- Drain connection in the floor of a spill tray. The tray catches up to 15 L of leaked water, dilute ammonia, surfactant or isopropanol, and is emptied by hand through a cock.
- The tray's floor is 2 mm thick, of stainless steel. Its underside is 72 mm above the ground, and it has a 16.1 mm hole for this part.
- As little liquid as possible should stay behind round the outlet.
- The cock screws in from below with an M10 x 1 thread, 7.5 mm long. It seals on a flat face round that thread, has a 17 mm hexagon, and hangs 33 mm below its seat.
- The joint sees the head of a 34 mm deep pool and the torque of a hand on the cock.
- One per machine, 25 a year.

A 2 mm floor would hold only two turns of an M10 x 1 thread, so the cock needs a boss. I turn it from 316L bar, which can be welded to the stainless tray and stands the same liquids.

A 16 mm spigot, 2 mm high, fills the tray's hole and ends flush with the floor. A rim above the floor would hold back a pool. Below it, a 22 mm collar forms a shoulder about 3 mm wide under the sheet, where the weld goes.

The collar is 10 mm high. With the spigot that gives 12 mm of through thread for the cock's 7.5 mm shank. Its lower face is wider than the corners of the 17 mm hexagon, about 19.6 mm, so the seal has a full flat seat. Under the cock 72 − 10 − 33 = 29 mm remains to the ground.

The part in FreeCAD (millimetres):

```python
"""Tray boss."""

import FreeCAD as App
import Part
from FreeCAD import Vector

STOUT = 2
TRAY_BOSS = (16, 22, 10)
LARGE_PORT = 10

spigot, collar, height = TRAY_BOSS
seat = Part.makeCylinder(collar / 2, height, Vector(0, 0, -height))
seat = seat.fuse(Part.makeCylinder(spigot / 2, STOUT)).removeSplitter()
seat = seat.cut(Part.makeCylinder(LARGE_PORT / 2, height + STOUT + 2, Vector(0, 0, -height - 1)))  # M10 x 1

result = seat
Part.show(result)
```
